Two straps hold a pair of batteries down in a mobile robot. Each lies across both batteries and is drawn down by nuts on two upright rods.

- The pair is 346 mm wide, 62 kg in all, with level tops
- Rods: M6, 360 mm apart, centred on the pair, ending 16 mm above the batteries
- If the robot ends up on its back during a recovery, the two straps carry the whole 608 N
- Live terminals stand 50 mm to one side of the rods' line, under rubber boots 22 mm across
- A motor hangs 24 mm above the batteries
- Fitters take the straps off at each battery change
- 800 a year

The upturned robot sets the section. One strap then carries 304 N, spread over nearly its whole span: 304 x 360 / 8 = 13,700 N mm. A strip of 30 x 5 mm has 125 mm³ of section modulus, so it sees 110 MPa, under half the yield of S235. A 3 mm strip would see 304 MPa and bend for good.

At 30 mm wide, the strap stays 24 mm away from the terminal boots, and in place it uses 5 of the 24 mm under the motor. To come off, the strap there must first rise 16 mm, clear of the rods, and then slide out from under the motor. That takes 21 of the 24 mm, so a strap over 8 mm thick would be trapped.

It is a flat laser-cut blank, 390 mm long, zinc plated. The corners are rounded to 6 mm because hands work round them. Plain 6.6 mm holes drop over the rods.

Zinc does not insulate, and the strap is long enough to short a battery across its two terminals, 260 mm apart. The boots must stay on while a strap is lifted off, and a fresh battery must get its boots before the straps go on. Each cable lug's bare barrel stands 15 mm out of its boot, so it needs a heat-shrink sleeve from the boot to the cable's insulation.

The part in CadQuery (millimetres):

```python
"""Battery strap."""

import cadquery as cq

CLEAR = {2.5: 2.9, 3: 3.4, 4: 4.5, 5: 5.5, 6: 6.6, 8: 9, 10: 10.5}
STRAP_Y = 180
STRAP_W = 30
STRAP_T = 5


strap = (
    cq.Workplane("XY")
    .rect(STRAP_W, 2 * STRAP_Y + STRAP_W)
    .extrude(STRAP_T)
    .edges("|Z")
    .fillet(6)
    .faces(">Z")
    .workplane(origin=(0, 0, STRAP_T))
    .pushPoints([(0, STRAP_Y), (0, -STRAP_Y)])
    .hole(CLEAR[6])
)

result = strap
```
